In a vertical actuator the whole load hangs from a ball screw, and the screw from two 6 × 15 × 5 mm bearings in the underside of a nose. This piece holds their outer rings, 12.3 mm inside, from below against a peak pull of 140 N. The rings stand 0.3 mm proud of the nose. The nose is an oblong of 29 × 36 mm with M3 threads at (9.5, 11.5) and (−9.5, −11.5) mm from the axis, the first figure along the short side. Around it is a bore of 30 × 37 mm with 8 mm corners. A rubber ring, 21 mm outside and 13 mm inside, is glued underneath as the upper stop. Every millimetre of its height lengthens the actuator; 500 are wanted yearly.

A flat plate does this, laser cut from 304 sheet and tumbled to break its edges. It needs no tool and no coating.

The plate is 3 mm thick, which costs the actuator little length. Two screws 30 mm apart hold it while the bearing pushes on its middle. The peak pull alone bends it with about 735 N·mm across some 37 mm³ of section modulus, or 20 MPa. The screws bend it far more, because the plate spans the gap under the nose: tightened to 0.3 N·m, each pulls with about 500 N, which makes 5250 N·mm, or 142 MPa. That is still below the yield of 304, some 205 MPa, and the 1000 N of the two keeps the rings clamped against the 140 N. So the screws get 0.3 N·m and thread locker; the 1 N·m usual for M3 would bend the plate for good.

The 12.5 mm hole leaves the plate bearing only on the outer ring; inner ring and screw turn freely inside it. Since the rings stand 0.3 mm proud, the screws clamp them before the plate can touch the nose. The outline repeats the nose's 29 × 36 mm with 7.5 mm corners, so it clears the bore by 0.5 mm all round and still gives the rubber ring a full seat.

The model, in CadQuery:

```python
"""Bearing keeper."""

import cadquery as cq

BORE_SIZE = (30, 37)
BORE_R = 8
NOSE_RELIEF = 0.5
KEEPER_T = 3
KEEPER_SCREWS = [(9.5, 11.5), (-9.5, -11.5)]
KEEPER_BORE = 12.5

keeper = (
    cq.Workplane("XY")
    .box(
        BORE_SIZE[0] - 2 * NOSE_RELIEF,
        BORE_SIZE[1] - 2 * NOSE_RELIEF,
        KEEPER_T,
        centered=(True, True, False),
    )
    .edges("|Z")
    .fillet(BORE_R - NOSE_RELIEF)
    .faces(">Z")
    .workplane(origin=(0, 0, 0))
    .hole(KEEPER_BORE)
    .pushPoints(KEEPER_SCREWS)
    .hole(3.4)
)

result = keeper
```
